Four of these carry a 22.5 kg drone on its two skids, 1,600 a year in all. Each starts in the mouth of a cross tube with a 14.2 mm bore that points outward and 25 degrees down, where it enters 44 mm and is held by an M3 cross bolt 28 mm inside the mouth, lying fore and aft; it ends upright in a 14.1 mm skid socket whose seat is 274 mm outward of the mouth and 450 mm below it. A hard landing puts 320 N upward on the foot, which is free to slide, and a stiffening tube of 11.8 mm outside diameter, 9.6 mm bore and 150 mm length will be bonded into the straight upper end.

The foot's force acts 274 mm outside the mouth, so the upper end bends most. The sockets set 14 mm outside; a 1 mm wall leaves a 12 mm bore for the stiffener and its bond line.

In 7075-T6 the plain tube would see 320 x 274 / 124 = 707 MPa at the mouth and yield. With the stiffener this falls to about 437 MPa. The critical section is then where the stiffener ends, 178 mm from the foot's line: 320 x 178 / 124 = 459 MPa, against about 500 MPa. That is a thin margin, to be proved by a drop test.

One bow of 300 mm radius turns the tube from its slope to upright. It starts 155 mm from the upper end, so the 150 mm stiffener stays in straight tube. The 3.4 mm bolt hole runs fore and aft, through the sides that the landing load stresses least.

The part in FreeCAD (millimetres):

```python
"""Leg. x points outward and z up. The origin is midway between the skids, in the plane of the drone's arms: 99 mm inward of the cross tube's mouth and 36 mm above it."""

import math
import FreeCAD as App
import Part
from FreeCAD import Vector

ARM_PLANE = 500  # above the floor
M3_CLEAR = 3.4
TRACK = 746
LEG_D = 14
LEG_WALL = 1
LEG_R, LEG_KNEE, LEG_SLOPE = 300, -355, 25  # the bow's radius, where it turns upright, and its slope at the belly
TEE_D = 12.4
TEE_SEAT = 8
SKID_Z = TEE_D / 2 - ARM_PLANE
BRIDGE_MOUTH = 99
LEG_PLUG, LEG_PIN = 44, 28  # inside the cross tube


def sin(angle):
    return math.sin(math.radians(angle))


def cos(angle):
    return math.cos(math.radians(angle))


LEG_WAY = Vector(cos(LEG_SLOPE), 0, -sin(LEG_SLOPE))
LEG_BOW = Vector(TRACK / 2 - LEG_R + LEG_R * sin(LEG_SLOPE), 0, LEG_KNEE + LEG_R * cos(LEG_SLOPE))
LEG_MOUTH = LEG_BOW - LEG_WAY * ((LEG_BOW.x - BRIDGE_MOUTH) / cos(LEG_SLOPE))
LEG_ROOT, LEG_BOLT = (LEG_MOUTH - LEG_WAY * depth for depth in (LEG_PLUG, LEG_PIN))
LEG_FOOT = SKID_Z + TEE_SEAT


def rod(radius):
    """A solid rod along the leg's path, from root to foot."""
    belly = Part.makeCylinder(radius, (LEG_BOW - LEG_ROOT).Length, LEG_ROOT, LEG_WAY)
    section = Part.Face(Part.Wire(Part.makeCircle(radius, LEG_BOW, LEG_WAY)))
    bow = section.revolve(Vector(TRACK / 2 - LEG_R, 0, LEG_KNEE), Vector(0, 1, 0), 90 - LEG_SLOPE)
    upright = Part.makeCylinder(radius, LEG_KNEE - LEG_FOOT, Vector(TRACK / 2, 0, LEG_FOOT))
    return belly.multiFuse([bow, upright]).removeSplitter()


leg = rod(LEG_D / 2).cut(rod(LEG_D / 2 - LEG_WALL))
leg = leg.cut(Part.makeCylinder(M3_CLEAR / 2, 2 * LEG_D, LEG_BOLT - Vector(0, LEG_D, 0), Vector(0, 1, 0)))

result = leg
Part.show(result)
```
